This is the lower of two plates that tie a quadcopter's four arms together and carry its electronics. Positions are in millimetres from the craft's centre, x aft.
- Blocks stand on it across the four diagonals, 82 and 127 out. Each has M3 through-screws 57 apart and M3 threads 28 apart.
- Two braces: M3 threads on 55 x 158.
- Posts below, tapped M3: x -145, -60, 85, 160; y ±28.
- Power board, 84 x 96, at (-152, 0): M3 on 74 x 86.
- Radios, screwed from above with M3: 60 x 59 at (146, -27); 42 x 39 at (134, 33). A receiver, 22 x 44, is glued at (179, 33).
- Flight controller, 62 x 44, at (0, 0), on four foam pads, 12 x 12, glued at (±22, ±14).
- Cables pass through near x 72.
- Landing: 182 N m from an arm, shared with the other plate 54 above.
- It enters through an oval hatch, 406 x 244. 120 a year.

The two plates work as flanges. Their middles are 55.5 mm apart, so an arm's 182 N m becomes a pull of about 3.3 kN in this one. Flat 6061-T6 sheet of 1.5 mm is enough. Beside the window between two blocks at least 34 mm of width remains, and 3,280 / (34 x 1.5) = 64 MPa.

The plate is laser-cut in one outline, 384 x 231 mm, with ears round the outer blocks and a narrower tail, so that it passes the hatch. Windows under the board, beneath the radios and between the blocks save mass. Two more, 24 x 34 mm, are at x ±72: the aft one lets cables through, and the forward one only saves mass.

The screws of blocks and radios come from above, where no spanner reaches the underside once the plate is in place. Their 24 holes are therefore 4.2 mm, for clinch nuts. The eight post holes are 3 mm, for flush studs. Screws that enter from below get 3.4 mm.

The part in CadQuery (millimetres):

```python
"""Lower deck."""

import math

import cadquery as cq

ARM_ANGLES = (135, 45, 315, 225)  # front right, rear right, rear left, front left
M3_CLEAR = 3.4
CLINCH_HOLE = 4.2
DECK_T = 1.5
BLOCK_RADII = (82, 127)
BLOCK_W = 64
BLOCK_PITCH = 57
BLOCK_TAP_PITCH = 28  # two more screws tie each block to the deck close to the arm
BRACE_Y = 79
BRACE_PITCH = 55
POST_XS = (-145, -60, 85, 160)
POST_Y = 28
STUD_D = 3
VIDEO_SPOT = (146, -27)
VIDEO_HOLES = (60, 59)
RADIO_SPOT = (134, 33)
RADIO_HOLES = (42, 39)
RECEIVER_SPOT, RECEIVER_SIZE = (179, 33), (22, 44, 12)
TAIL_BAY_Y, CABLE_WINDOW_X = 62, 72
BOARD_X = -152
BOARD_SIZE = (84, 96, 2.4)
BOARD_HOLES = (74, 86)


def grid(along, across, x=0, y=0):
    return [(x + i * along / 2, y + j * across / 2) for i in (-1, 1) for j in (-1, 1)]


def turned_by(angle, x, y):
    c, s = math.cos(math.radians(angle)), math.sin(math.radians(angle))
    return (x * c - y * s, x * s + y * c)


POST_SPOTS = [(x, side * POST_Y) for x in POST_XS for side in (-1, 1)]
BLOCK_SPOTS = [turned_by(a, r, side * BLOCK_PITCH / 2) for a in ARM_ANGLES for r in BLOCK_RADII for side in (-1, 1)]
FRAME_SPOTS = [turned_by(a, r, side * BLOCK_TAP_PITCH / 2) for a in ARM_ANGLES for r in BLOCK_RADII for side in (-1, 1)] + grid(BRACE_PITCH, 2 * BRACE_Y)
RADIO_SPOTS = grid(*VIDEO_HOLES, *VIDEO_SPOT) + grid(*RADIO_HOLES, *RADIO_SPOT)


def plate(outline, thickness, holes=(), windows=(), corner=4):
    """A flat plate. holes: (spots, diameter); windows: (spots as x, y, angle, length, width, corner radius)."""
    part = cq.Workplane("XY").polyline(outline).close().extrude(thickness).edges("|Z").fillet(corner)
    for spots, d in holes:
        part = part.faces(">Z").workplane(origin=(0, 0, 0)).pushPoints(spots).hole(d)
    for spots, length, width, radius in windows:
        window = cq.Workplane("XY").box(length, width, thickness, centered=(True, True, False)).edges("|Z").fillet(radius)
        for x, y, angle in spots:
            part = part.cut(window.rotate((0, 0, 0), (0, 0, 1), angle).translate((x, y, 0)))
    return part


def mirrored(half):
    """An outline from its corners at +y, nose first."""
    return half + [(x, -y) for x, y in half[::-1]]


def deck_ears():
    """The corners of a deck round the outer blocks at +y, nose first."""
    reach, half = BLOCK_RADII[1] + 5, BLOCK_W / 2 + 1.5
    return [turned_by(angle, reach, side * half) for angle in (135, 45) for side in (1, -1)]


def deck_windows():
    between_blocks = [(*turned_by(angle, sum(BLOCK_RADII) / 2, 0), angle) for angle in ARM_ANGLES]
    return [(between_blocks, 22, 30, 6)]


ears = deck_ears()
nose, tail, side = BOARD_X - BOARD_SIZE[0] / 2, RECEIVER_SPOT[0] + RECEIVER_SIZE[0] / 2, BOARD_SIZE[1] / 2 + 1
outline = mirrored([(nose, side), (-126, side), *ears[:2], (-40, 85), (40, 85), *ears[2:], (126, TAIL_BAY_Y), (tail - 8, TAIL_BAY_Y), (tail, TAIL_BAY_Y - 8)])
holes = [(FRAME_SPOTS + grid(*BOARD_HOLES, BOARD_X), M3_CLEAR), (BLOCK_SPOTS + RADIO_SPOTS, CLINCH_HOLE), (POST_SPOTS, STUD_D)]
bays = [([(BOARD_X + 6, 0, 0)], 76, 38, 10), ([(RADIO_SPOT[0] - 4, y, 0) for y in (-30, 30)], 40, 24, 8)]

result = plate(outline, DECK_T, holes, deck_windows() + bays + [([(-CABLE_WINDOW_X, 0, 0), (CABLE_WINDOW_X, 0, 0)], 24, 34, 8)])
```
